- Holds the battery in the shin of a prosthetic leg, through every step and the odd fall.
- Pack: 34 mm wide, 52 mm high, 21.5 mm deep, 82 g, lithium-ion. Its front rests on two ribs of the metal frame.
- Datum: the pack's centre, seen from behind; depth counts back from the pack's front face.
- Fixing points: two M3 threaded bosses, 21.9 mm to each side and 14 mm above the centre, their faces 10 mm back. Beside them, the frame's cast walls stand 25.1 mm to each side of the centre.
- On the holder's rear, a rubber rack for cable plugs is bonded: 41 mm wide, 8 mm high, 1 mm above the centre.
- A technician removes holder and pack from behind, with one screwdriver.
- Damp is possible; 1,000 a year.

The pack must not rattle, yet must come out easily. The holder is a tray that slips over the rear of the pack and has to press it against the frame's ribs. It is injection moulded in PC-ABS, in a flame-retardant grade because of the cells.

The bosses are 10 mm behind the pack's front, so a tray 11.5 mm deep would reach the pack's back. But it would only touch there: it wouldn't press, and it would leave no room for the cells, which can swell by 1 mm or more with age. So the tray is 13.5 mm deep, with a 3 mm pad of soft, flame-retardant foam on its floor, squeezed to 2 mm. That carries the plug rack 2 mm further back, and its designer is asked to move plugs and leads by as much; the leads then clear the damper's swinging motors by just over 1 mm. At its mouth there is 0.3 mm of play on each side. Walls with 1.5° of draft would use up that play over the pack's depth: a pack only 0.2 mm taller would jam 3 to 4 mm short of its place, and the screws would then squeeze the cells. The draft is therefore 0.5°, which leaves 0.2 mm on each side at the pack's back; the pad, not the walls, keeps the pack from rattling.

The walls and floor are 1.6 mm. A strip 49 mm wide and 12 mm high forms two ears with 3.4 mm holes for the M3 screws. At 50 mm the ears would clear the frame's cast walls by only 0.1 mm, which is less than a casting holds; at 49 mm they clear them by 0.6 mm on each side, and 0.9 mm of plastic remains outside each hole. The flat floor gives the plug rack its bonding face.

CAD program (build123d, mm):

```python
"""Battery holder.

The origin is level with the pack's centre, at the boss faces, 10 mm behind the pack's front: x to the right, y up, z to the rear.
The constants ending in _Y and _Z count forward and up from the knee axis; PACK_Y is the pack's front face.
"""

from build123d import *

HOLDER_DRAFT = 0.5  # leaves 0.2 of play on each side at the pack's back
PACK_W = 34
PACK_T = 21.5
PACK_L = 52
PACK_Y = 20
PACK_Z = -213
PAD_T = 2  # the foam pad on the tray's floor, squeezed from 3
HOLDER_WALL, HOLDER_Y, HOLDER_PLAY = 1.6, 10, 0.3
HOLDER_EAR_X, HOLDER_EAR_Z, HOLDER_EAR_R, HOLDER_EAR_W = 21.9, -199, 2.6, 12  # the ears end 0.6 short of the frame's cast walls
HOLDER_FLOOR = HOLDER_Y - (PACK_Y - PACK_T) + PAD_T
HOLDER_SCREWS = [(side * HOLDER_EAR_X, HOLDER_EAR_Z - PACK_Z) for side in (-1, 1)]


def holder_shapes():
    """The battery holder's body and its hollow; z points to the rear from the frame's bosses."""
    wide, long = PACK_W + 2 * HOLDER_PLAY, PACK_L + 2 * HOLDER_PLAY
    with BuildPart() as whole:
        with BuildSketch():
            RectangleRounded(wide + 2 * HOLDER_WALL, long + 2 * HOLDER_WALL, 1 + HOLDER_WALL)
        extrude(amount=HOLDER_FLOOR + HOLDER_WALL, taper=HOLDER_DRAFT)
        with BuildSketch():
            with Locations((0, HOLDER_EAR_Z - PACK_Z)):
                RectangleRounded(2 * (HOLDER_EAR_X + HOLDER_EAR_R), HOLDER_EAR_W, HOLDER_EAR_R + 1)
        extrude(amount=HOLDER_WALL)
    with BuildPart() as hollow:
        with BuildSketch():
            RectangleRounded(wide, long, 1)
        extrude(amount=HOLDER_FLOOR, taper=HOLDER_DRAFT)
    return whole.part, hollow.part


whole, hollow = holder_shapes()
with BuildPart() as holder:
    add(whole)
    add(hollow, mode=Mode.SUBTRACT)
    with Locations(*HOLDER_SCREWS):
        Cylinder(1.7, 10, mode=Mode.SUBTRACT)

result = holder.part
```
